The post of a small signal light on a river buoy: it holds an LED under an opal dome and leads its cable down. 12 a year.

- Below: stands on a plate 4 mm thick with a 12.4 mm hole, held by an M12 × 1.5 nut 6 mm thick.
- Above: a dome 18 mm across screws on, with an M12 × 1.5 inside thread from 2 to 18 mm above its mouth.
- An O-ring, 10 mm bore and 4 mm cord, seals under the dome's mouth, squeezed to 3.2 mm.
- A 5 mm LED with a 5.8 mm rim sits on the upper end. Its lead, 4 mm across, runs down through the post.
- The light should stand at least 40 mm above the plate.
- Rain, spray and sun; no load but its own weight.

Everything on this post is round and on one axis, so I turn it from 18 mm PVC rod and leave the outside as it comes. PVC doesn't corrode and cuts a clean thread.

The shoulder stands on the plate. Below it a 14 mm stud passes 4 mm of plate and 6 mm of nut with 4 mm to spare. A relief 10 mm across and 3 mm long lets the thread run out before the shoulder.

The plain body is 32 mm high. Above it a second relief, again 10 × 3 mm, seats the O-ring between shoulder and dome. Screwing the dome down to a gap of 3.2 mm squeezes the 4 mm cord by 20%. The threaded spigot ends 49 mm over the plate and carries the LED there.

A 4.5 mm bore runs right through for the 4 mm lead, and leaves 2.75 mm of wall in the reliefs. The O-ring can't stop damp that rises through this bore, so epoxy fills it round the lead and glues the LED to the spigot; the model shows the bore open.

The model, in CadQuery:

```python
"""Beacon body. M12 x 1.5 at both ends; the upper relief seats the O-ring."""

import cadquery as cq

PORT_D = 12
BEACON_D = 18
BEACON_H = 32
BEACON_STUD, NECK_D, NECK_L, SPIGOT_L, BEACON_BORE = 14, 10, 3, 17, 4.5

r, thread, neck, top = BEACON_D / 2, PORT_D / 2, NECK_D / 2, BEACON_H + SPIGOT_L
bore = BEACON_BORE / 2

# Half section through (radius, z) points
section = [
    (bore, -BEACON_STUD),
    (thread - 1, -BEACON_STUD),
    (thread, 1 - BEACON_STUD),
    (thread, -NECK_L),
    (neck, -NECK_L),
    (neck, 0),
    (r, 0),
    (r, BEACON_H),
    (neck, BEACON_H),
    (neck, BEACON_H + NECK_L),
    (thread, BEACON_H + NECK_L),
    (thread, top - 1),
    (thread - 1, top),
    (bore, top),
]
body = cq.Workplane("XZ").polyline(section).close().revolve(360, (0, 0, 0), (0, 1, 0))

result = body
```
